- One of two coaxial pivots on which a sample cell tilts, a few degrees at a time, under fresh water.
- Datum: the cell's centre, measured outwards along the pivot axis.
- Inner end: an anodised aluminium ear with its face at 51 and an M5 thread, 10 deep and anodised too. The stud is set in with thread sealant, which keeps the water off the two metals.
- Outer end: a plastic bush with a 6.09 bore. Its flange is 11 across, with its face at 87. The pocket behind it is blind and ends at 95.
- Sideways float of the cell along the axis: 0.2 mm in all. It is adjusted at assembly: the two arms that hold the bushes can shift a little in the clearance holes of the bar that joins them.
- The bush is only pressed in and must not creep out.
- Load: cell and payload, 7 N, on two pivots.
- Tightened from the outer end, before the outer bush goes on.
- 2 a year.

The rod has to carry 3.5 N, set the cell's end float and keep the bush in place. It is turned from stainless 303 bright bar, which needs no coating in fresh water.

The shank is 10 mm in diameter and 35.9 long, so its shoulder ends at 86.9. That is 0.1 mm short of the bush, or 0.2 for the pair. The shoulder nearly covers the 11 mm flange, so a creeping bush meets it at once.

The journal is 6 mm, with 0.09 of play in the bush. It ends at 93.9, 1.1 mm before the pocket's floor, so the shoulder and not the tip sets the float.

An M5 stud, 8 long, screws into the ear, with a 4 mm relief that lets the shank seat squarely. The relief is the weakest section: 3.5 × 39 = 137 N·mm over π × 4³/32 = 6.3 mm³ gives 22 MPa. A 1.5 mm slot in the journal's end takes a screwdriver.

The model, in FreeCAD:

```python
"""Cell rod. Its z = 0 is the ear's face, 51 from the cell's centre, and z points outwards."""

import FreeCAD as App
import Part
from FreeCAD import Vector

LEAD_IN = 0.5
YOKE_OUT = 98
YOKE_T = 10
YOKE_IN = YOKE_OUT - YOKE_T
BUSH_L = 6.5
BUSH_FLANGE_T = 1
JOURNAL_D = 6
ROD_END, STUD_L = YOKE_IN - BUSH_FLANGE_T - 0.1, 8  # the shoulder, 0.1 short of the bush's flange; the end play is adjusted at assembly
ROD_SLOT = 1.5  # for a screwdriver
CELL_ROD_D = 10
EAR_TO = 51


def turned(points):
    """Revolves a closed (radius, z) outline about Z."""
    corners = [Vector(r, 0, z) for r, z in points]
    half = Part.Face(Part.makePolygon(corners + corners[:1]))
    return half.revolve(Vector(0, 0, 0), Vector(0, 0, 1), 360)


THREAD_RELIEF = 2


def rod_outline(d, start):
    """(radius, z) outline of a pivot rod: M5 stud below z = 0, journal at the top."""
    length, journal = ROD_END - start, JOURNAL_D / 2
    end = length + BUSH_L + BUSH_FLANGE_T - LEAD_IN
    return [(0, -STUD_L), (2, -STUD_L), (2.5, LEAD_IN - STUD_L), (2.5, -THREAD_RELIEF), (2, -THREAD_RELIEF), (2, 0), (d / 2, 0),
            (d / 2, length), (journal, length), (journal, end - LEAD_IN), (journal - LEAD_IN, end), (0, end)]


outline = rod_outline(CELL_ROD_D, EAR_TO)

end = outline[-1][1]
rod = turned(outline)
# the slot's cutter runs out past the journal at both sides and at the top
slot = Part.makeBox(CELL_ROD_D, ROD_SLOT, 2 * ROD_SLOT,
                    Vector(-CELL_ROD_D / 2, -ROD_SLOT / 2, end - ROD_SLOT))

result = rod.cut(slot)
Part.show(result)
```
